Inside an actuator's piston a rubber sleeve presses backward and a circlip has to hold it. The clip alone is too narrow and too uneven to press on, so I need a piece between them.

Distances are from the piston's rear face. The bore is 16 mm in diameter and ends in a step at 4.2 mm. The circlip's front face is at 2.5 mm, and apart from its two lugs the clip reaches inward only to about 14 mm in diameter. The sleeve is 15 mm outside with a 9.5 mm hole, and pushes with 45 N at rest and up to 400 N in a hard stop. A turning screw 8 mm in diameter passes through the middle while the piston slides along it, and mustn't be touched.

Greased and enclosed, 5 to 40 °C. One per actuator, 2,000 a year.

A flat ring does this. There is 1.7 mm between the clip and the step, and I make the ring 1.5 thick, so the sleeve always presses it onto the clip and never onto the step.

The outside is 15.9, loose enough to drop into the 16 mm bore and still centred by it. The hole is 9: it backs the sleeve right to its inner edge at 9.5 and clears the screw by 0.5 all round.

The load comes in nearer the axis than the clip supports it, by about 1.4 mm, so the ring twists. At 400 N its inner edge bears about 6 x 400 x 1.4 / (2π x 1.5² x 4.5 x ln(15.9 / 9)) = 93 MPa, which steel bears easily. I use free-cutting steel, parted from the bar, tumbled to take off the burrs and blackened.

The model, in OpenSCAD:

```openscad
// Rear ring. z = 0 is its own rear face, which lies on the circlip, 2.5 mm in front of the piston's rear face.

$fn = 96;

REAR_RING_D = 15.9;
REAR_RING_BORE = 9;
REAR_RING_T = 1.5;
eps = 0.01;

// A round on the axis, from z0 to z1.
module boss(d, z0, z1) {
    translate([0, 0, min(z0, z1)])
        cylinder(d = d, h = abs(z1 - z0));
}

difference() {
    boss(REAR_RING_D, 0, REAR_RING_T);
    boss(REAR_RING_BORE, -eps, REAR_RING_T + eps);
}
```
